- Grips two hydraulic hoses side by side on a lifting mast (in two of the six places, one cable of the same size), so that they keep their tension between clamps. Six per truck, 1,800 a year.
- Datum: the first hose's centre, which lies in the joint face.
- Hoses: both 12.5 across; the second is 18.25 to one side.
- Mating base: a block with the other half of each bore, 21 thick up to the joint face, on a tapped plate.
- Screws: two M6 x 40 countersunk, 16 and 32 from the first hose, on the side away from the second. They pass through cap and base into the plate and need about 7 mm of thread there.
- No screw head may stand up, since other hoses move close by.
- Indoor air, some oil.

Seen from its end, the cap is a flat bar with two half-round bites. So I cut that profile from 20 mm S235 plate, and the plate's thickness becomes the 20 mm of grip along the hoses. Only the two screw holes are drilled afterwards.

The bores are 12.0 for a 12.5 hose. Screwing the halves together squeezes each hose by 0.5 mm, which holds it without crushing.

The cap is 11 thick. That leaves 5 mm of steel over each hose, and with the 21 mm base it lets the 40 mm screws reach about 8.5 mm into the plate. Countersinks 14.4 across put the heads just below the surface. The bar is 68 long and ends 2.5 mm past the second hose. The burrs are dressed by hand before zinc plating.

The model, in build123d:

```python
"""Clamp cap."""

from functools import cache
from build123d import *

CLEAR = {4: 4.5, 5: 5.5, 6: 6.6, 8: 9, 10: 11, 12: 13.5, 16: 17.5, 20: 22}
RAIL_D = 140
RAIL_W = 52
STAGE_GAP = 4
FREE_HOSE = 17
AUX_HOSE = 12.5
LINE_GRIP = 0.5
MAST_X = 1028
STAGGER = 12
MAST_Y = 370
MIDDLE_X, INNER_X = MAST_X + STAGGER, MAST_X + 2 * STAGGER
MIDDLE_Y, INNER_Y, ROLLER_PLATE_Y = (MAST_Y - k * (RAIL_W + STAGE_GAP) for k in (1, 2, 3))
OUTER_BACK, MIDDLE_BACK, INNER_BACK = (x - RAIL_D / 2 for x in (MAST_X, MIDDLE_X, INNER_X))
CHAIN_H = 18
MAIN_R = 70
PULLEY_COLLAR = 8
MAIN_GROOVES = [(3, 32, CHAIN_H), (35, 53, FREE_HOSE), (55.5, 69, AUX_HOSE)]
MAIN_PULLEY = (891, 1926)
HANGER_Y = MIDDLE_Y - RAIL_W
FALL_X = MAIN_PULLEY[0] + MAIN_R
MAIN_LANES = [HANGER_Y - PULLEY_COLLAR - (a + b) / 2 for a, b, _ in MAIN_GROOVES]
ANCHOR_REACH = INNER_BACK - FALL_X
CLAMP_PITCH, CLAMP_T, CLAMP_CAP, CLAMP_WALL, CLAMP_SCREWS, CLAMP_TAIL = MAIN_LANES[1] - MAIN_LANES[2], 20, 11, 2.5, (-16, -32), -41
SLIDE_SINK = 14.4
FORE = (1, 0, 0)
FAR = (0, 1, 0)
CUT = Mode.SUBTRACT


def outline(*corners):
    """A polygon; a corner (x, y, r) is rounded with r."""
    with BuildSketch() as shape:
        Polygon(*[c[:2] for c in corners], align=None)
        for c in corners:
            if len(c) > 2:
                fillet(shape.vertices().sort_by_distance((c[0], c[1], 0))[0], c[2])
    return shape.sketch


def panel(x0, x1, y0, y1, r=0):
    return outline(*[(x, y, r) if r else (x, y) for x, y in ((x0, y0), (x1, y0), (x1, y1), (x0, y1))])


def aim(at, way, x=None):
    """A place whose z axis points along way."""
    return Location(Plane(origin=at, z_dir=way, x_dir=x or (FAR if abs(way[0]) > 0.9 else FORE)))


def holes(d, *centres):
    with Locations(*centres):
        Circle(d / 2, mode=CUT)


def clamp_half(outer_d, low, high):
    """One half of a twin clamp: the lines run along z, the first at x = 0, and the halves meet at y = ANCHOR_REACH."""
    with BuildSketch() as half:
        add(panel(CLAMP_TAIL, CLAMP_PITCH + outer_d / 2 + CLAMP_WALL, low, high))
        for d, x in ((AUX_HOSE, 0), (outer_d, CLAMP_PITCH)):
            holes(d - LINE_GRIP, (x, ANCHOR_REACH))
    return half.sketch


CLAMP_HEADS = [aim((x, ANCHOR_REACH + CLAMP_CAP, 0), FAR) for x in CLAMP_SCREWS]


def clamp_cap(outer_d):
    with BuildPart() as cap:
        extrude(clamp_half(outer_d, ANCHOR_REACH, ANCHOR_REACH + CLAMP_CAP), CLAMP_T / 2, both=True)
        with Locations(*CLAMP_HEADS):
            CounterSinkHole(CLEAR[6] / 2, SLIDE_SINK / 2, counter_sink_angle=90)
    return cap.part


@cache
def make_clamp_cap():
    return clamp_cap(AUX_HOSE)


result = make_clamp_cap()
```
